Two plates, one each side, close the front of a vertical slideway in a crimping applicator and keep its ram in. At two per applicator that makes 1,200 a year.

Take the centreline and lower edge of the housing's front face as datum. The housing is 60 mm wide and 66 high, and the slideway is 32 wide. The ram is 31.97 mm wide, with its front 0.015 mm behind the face. M5 threads lie 23.5 mm each side of centre, at heights 7 and 56.

A cover 21 mm wide travels up and down on the ram's front, on the centreline. The press face comes down to height 67.3. Below the housing there is free space.

The ram makes up to 120 strokes of 30 mm a minute, greased once a shift. In a 15 kN jam 19 mm ahead of the press's centre, it tilts and pushes the plates' lower ends forward with up to 15,000 × 19/66 = 4.3 kN, shared by the two.

Each plate is a sliding face as well as a lid. It is milled from 42CrMo4, nitrided against wear, ground and blackened. The rear is one flat face that seats on the housing and guides the ram, so nothing needs shimming.

The inner edge stands 12.5 mm from the centreline. That laps the ram by 3.5 mm and passes the moving cover with 2 mm to spare.

The plate is 69 mm long and starts 3 mm below the housing. This puts both 5.5 mm screw holes 10 mm from an end, so one part, turned end for end, serves either side. The top is flush with the housing, 1.3 mm under the press face.

Thickness is 5 mm. In a jam one plate takes about 2.2 kN, 9.3 mm inboard of its screws. If only the lowest 20 mm, less the hole, carries this, bending is 2,200 × 9.3 × 6/(14.5 × 5²) = 340 MPa, about half the yield of toughened 42CrMo4.

CAD program (build123d, mm):

```python
"""Retaining plate. Heights count from the press bed; the housing's lower edge lies at z = 68.5."""

from build123d import *

CLEAR = {3: 3.4, 4: 4.5, 5: 5.5, 6: 6.6}
HOUSE_X = 30
HOUSE_Z = (68.5, 134.5)
EDGE = 0.8
KEEP_X, KEEP_Z, KEEP_T = (12.5, HOUSE_X), (65.5, HOUSE_Z[1]), 5
KEEP_SCREW_X, KEEP_SCREW_Z = 23.5, (75.5, 124.5)
Y = Vector(0, 1, 0)
UP = (Align.CENTER, Align.CENTER, Align.MIN)
CUT = Mode.SUBTRACT


def block(x, y, z, mode=Mode.ADD):
    with Locations((x[0], y[0], z[0])):
        Box(x[1] - x[0], y[1] - y[0], z[1] - z[0], align=Align.MIN, mode=mode)


def bore(places, way, d, depth):
    with Locations(*[Plane(p, z_dir=way) for p in places]):
        Cylinder(d / 2, depth, align=UP, mode=CUT)


with BuildPart() as p:
    block(KEEP_X, (-KEEP_T, 0), KEEP_Z)
    chamfer(p.faces().sort_by(Axis.Y)[0].edges(), EDGE)
    bore([(KEEP_SCREW_X, 0, z) for z in KEEP_SCREW_Z], -Y, CLEAR[5], KEEP_T)

result = p.part
```
